This lever swings a locker door on a robot. A pulley turns it about a fixed upright pivot, and its far end carries the door by a pin. A bolt locks it when the door is shut.

- Pivot: 8 mm journal, with a bush 10 mm outside and 4.5 mm long under its flange.
- Door pin: M4 thread, 130.1 mm from the pivot.
- Pulley, below: takes three 2.9 mm screws on a 12 mm radius, 120 degrees apart, one of them toward the door pin. It delivers 1.5 N m.
- Lock bolt: 6 mm round, level with the lever and pointing at the pivot, 60 degrees from the line to the pin. Its tip stands 17.5 mm from the pivot when shot and 22.5 when drawn. On left-hand doors it comes from the other side; one part must serve both.
- Between the pulley and the door's lug there are 6.5 mm.
- The door puts up to 5 N of weight on the pin.
- 800 a year.

A flat lever with holes is laser work. Mild steel 6 mm thick fills the gap with 0.5 mm to spare, holds the whole bush and gives the M4 pin six millimetres of thread, of which it fills four below its neck.

The arm is 12 mm wide. The drive bends it with 1.5 N m / 144 mm³ = 10 MPa, and the door's weight bends it down by less than 0.1 mm, so the door's gap holds.

Round the pivot it widens to a 42 mm disc. At 21 mm radius the disc passes the drawn bolt by 1.5 mm. A notch 6.6 mm wide and 4 mm deep takes the shot bolt, with 3.5 mm of engagement. There are two notches, at 60 degrees on either side, so one part does for both hands. Fillets of 6 mm blend disc and arm.

The laser leaves the bush's seat too rough for a press fit, so it is reamed to 10 mm and given a lead-in. It shares one jig with the pin's thread, which keeps the centre distance.

The model, in FreeCAD:

```python
"""Drive link."""

import math
import FreeCAD as App
import Part
from FreeCAD import Vector

DRIVE_PIVOT = (124, -167)
DRIVE_PIN = (15, -238)
LINK_T = 6
LINK_W = 12
JOURNAL = 8
LINK_HUB_D, NOTCH, LOCK_TURN = 42, (6.6, 4), 60  # the notch for the lock's bolt, and its angle from the line to the door pin
PULLEY_SCREW_R = 12
CLEAR = {2: 2.2, 2.5: 2.8, 3: 3.4, 4: 4.5, 5: 5.5, 6: 6.6, 8: 9}  # clearance holes
LEAD_IN = 0.4


def ring(pcd, count=4, start=45):
    return [(pcd / 2 * math.cos(a), pcd / 2 * math.sin(a)) for a in (math.radians(start + 360 * k / count) for k in range(count))]


def discs(places, d):
    return [Part.makeCylinder(d / 2, LINK_T, Vector(x, y, -LINK_T / 2)) for x, y in places]


def lead_in(at, d):
    """The chamfer at the mouth of a bore, above the place."""
    return Part.makeCone(d / 2 + LEAD_IN, d / 2 - 0.1, LEAD_IN + 0.1, at)


DRIVE_L = math.dist(DRIVE_PIVOT, DRIVE_PIN)
PULLEY_SCREWS = ring(2 * PULLEY_SCREW_R, 3, 0)
hub = LINK_HUB_D

# the arm, from the hub's centre to its round end
z = -LINK_T / 2
a = Vector(0, -LINK_W / 2, z)
b = Vector(DRIVE_L, -LINK_W / 2, z)
c = Vector(DRIVE_L, LINK_W / 2, z)
d = Vector(0, LINK_W / 2, z)
outline = Part.Wire([
    Part.LineSegment(a, b).toShape(),
    Part.Arc(b, Vector(DRIVE_L + LINK_W / 2, 0, z), c).toShape(),
    Part.LineSegment(c, d).toShape(),
    Part.LineSegment(d, a).toShape(),
])
arm = Part.Face(outline).extrude(Vector(0, 0, LINK_T))

link = arm.fuse(Part.makeCylinder(hub / 2, LINK_T, Vector(0, 0, z))).removeSplitter().Solids[0]
corners = [e for e in link.Edges
           if 0 < e.CenterOfMass.x < hub / 2
           and abs(abs(e.CenterOfMass.y) - LINK_W / 2) < 0.01
           and e.BoundBox.ZLength > LINK_T / 2]
link = link.makeFillet(6, corners)

cuts = discs([(0, 0)], JOURNAL + 2)
cuts += discs([(DRIVE_L, 0)], 4)
cuts += discs(PULLEY_SCREWS, CLEAR[3])

notch = Part.makeBox(2 * NOTCH[1], NOTCH[0], LINK_T, Vector(hub / 2 - NOTCH[1], -NOTCH[0] / 2, z))
notch = notch.makeFillet(0.5, [e for e in notch.Edges if abs(e.CenterOfMass.z) < 0.01])
for turn in (-LOCK_TURN, LOCK_TURN):  # one notch for a right door, one for a left
    cuts.append(notch.rotated(Vector(0, 0, 0), Vector(0, 0, 1), turn))

for tool in cuts:
    link = link.cut(tool)
link = link.cut(lead_in(Vector(0, 0, -LINK_T / 2), JOURNAL + 2))

result = link
Part.show(result)
```
